- Job: hold a 12-inch woofer that fires sideways into a narrow horn channel, and keep its front and back air apart.
- Datum: the baffle's rear edge and mid-height.
- Woofer: axis 165 mm forward at mid-height; frame 312 mm across; opening 276 mm; eight M6 screws on a 297 mm circle, the first at 22.5°. It weighs 5.2 kg and is fitted from the chamber side.
- Top and bottom panels: inner faces 159.5 mm from mid-height, grooves 5 mm deep and 15.2 mm wide.
- At the front, 327 mm forward on the middle line, a 15 mm wall carries on, turned by 40°.
- At the rear, three M4 screws of the heat sink enter the edge at mid-height and 100 mm above and below.
- Transport knocks, vibration, warm damp air.
- 400 a year.

The grooves ask for 15 mm stock, and plywood of that thickness takes glue, T-nuts and edge inserts. The panel is ripped to size, with its front edge bevelled 20°, half of the 40° turn, so that it meets the next wall in a mitre.

The bore is 278 mm, just clear of the woofer's opening. It leaves at least 20 mm of wood at the front and 26 mm at the rear. Eight 7.5 mm holes take T-nuts from the channel side. The screws then pull them into the wood, and a woofer can be changed from the chamber.

The rear edge has three 7 mm holes, 13 mm deep, for threaded inserts. They leave 4 mm of plywood on either side, and the middle one stops 13 mm short of the bore. The height of 329 mm fills both grooves.

The part in CadQuery (millimetres):

```python
"""Woofer baffle."""

import math
import cadquery as cq

HEIGHT = 355
LID = 18
PLY = 15
GROOVE = 5
INSIDE = HEIGHT / 2 - LID
WALL_HEIGHT = 2 * (INSIDE + GROOVE)
BOX_Y = 557
POCKET_Y = 230
WING_ANGLE = -50
WOOFER_Y = 392
WOOFER_PCD = 297
WOOFER_THROAT = 278
T_NUT_D = 7.5
INSERT_D = 7
INSERT_LENGTH = 12
SINK_SCREWS = [(z, 0) for z in (-100, 0, 100)]

length = BOX_Y - POCKET_Y
mitre = PLY / 2 * math.tan(math.radians((90 + WING_ANGLE) / 2))
section = [(0, -PLY / 2), (length + mitre, -PLY / 2), (length - mitre, PLY / 2), (0, PLY / 2)]

centre = BOX_Y - WOOFER_Y
panel = (
    cq.Workplane("XY")
    .polyline(section)
    .close()
    .extrude(WALL_HEIGHT / 2, both=True)
    .copyWorkplane(cq.Workplane("XZ", origin=(centre, -PLY / 2, 0)))
    .pushPoints([(0, 0)])
    .hole(WOOFER_THROAT)
    .polarArray(WOOFER_PCD / 2, 22.5, 360, 8)
    .hole(T_NUT_D)
    .copyWorkplane(cq.Workplane("ZY"))
    .pushPoints(SINK_SCREWS)
    .hole(INSERT_D, INSERT_LENGTH + 1)
)

result = panel
```
